A sliding cover latch in a steel enclosure is returned by a coil spring. This part holds the spring's fixed end.

Take the centre of that end as datum, with the spring running to the right. The spring is 10 mm outside and 8.4 inside. It presses with 11 N when the latch is shut and about 16 N when the latch has moved 8.5 mm left. A tang on the latch, 6 high and 2.5 thick, runs through the spring. It stands 4 mm past the datum when shut and 12.5 mm when open.

The enclosure's top is 1.5 mm sheet, with its inside face 11.5 mm above the spring's axis. The cover's face is 8.5 mm in front of the axis. The cover's turned edge overlaps the enclosure's top from 15 mm behind the axis forward, with 2 mm between them level with the axis, and must shut freely.

Indoors, dry. 1,500 a year.

The bracket must give a spring a square seat, let the latch's tang through and keep its fixings out of the cover's way. It is an angle in 1.5 mm DC01, laser-cut, bent once and zinc plated.

The upright is 14 mm wide and reaches 6 mm below the spring's axis, so the whole 10 mm coil bears on it. Its 6.8 mm hole passes the tang, which measures 6.5 across its corners. At 16 N the bend sees 16 x 10.75 / 5.25 = 33 MPa, which mild sheet takes easily.

The foot runs back along the enclosure's top to two 4 mm rivets, 22 mm behind the spring's axis. Their heads stand about 2.4 mm proud. Directly above the spring they would foul the cover's edge, which has only 2 mm beneath it there. Where they are, they lie wholly behind that edge.

CAD program (OpenSCAD, mm):

```openscad
// Latch bracket. The centre of the spring's fixed end lies at LATCH_SPRING, not at the origin;
// x runs right, y up and z forward to the cover.

$fn = 96;

HEIGHT = 476;
SHEET = 1.5;
RIVET_HOLE = 4.2;
BOX_Y = HEIGHT / 2 - 2 * SHEET;
LATCH_SPRING = [-98, 222, 212];
TANG = 6;
LATCH_RIVETS = [for (x = [13, 27]) [LATCH_SPRING.x - x, BOX_Y, 190]];

eps = 0.01;
seat = LATCH_SPRING;
top = BOX_Y - 1.5 * SHEET;  // middle of the sheet

left = seat.x - 35;
front = seat.y - 6;
bend = [seat.x - 2 * SHEET, top + SHEET / 2 - 2 * SHEET];  // centre of the bend

// Area within a bend of radius r, run out past both ends by over.
module bend_area(r, over = 0) {
    hull() {
        translate(bend) circle(r);
        polygon([
            [left - over, bend.y + r],
            [left - over, front - over],
            [bend.x + r, front - over]
        ]);
    }
}

// Section of bent sheet.
module strip() {
    difference() {
        bend_area(2 * SHEET);
        bend_area(SHEET, eps);
    }
}

module block(x, y, z) {
    translate([x[0], y[0], z[0]])
        cube([x[1] - x[0], y[1] - y[0], z[1] - z[0]]);
}

module hole(d, reach = 6) {
    cylinder(d = d, h = 2 * reach, center = true);
}

difference() {
    union() {
        translate([0, 0, seat.z - 7])
            linear_extrude(14) strip();
        block([left, seat.x - 5], [top - SHEET / 2, top + SHEET / 2], [seat.z - 30, seat.z]);
    }
    translate(seat) rotate([0, 90, 0]) hole(TANG + 0.8);
    for (p = LATCH_RIVETS)
        translate(p) rotate([-90, 0, 0]) hole(RIVET_HOLE);
}
```
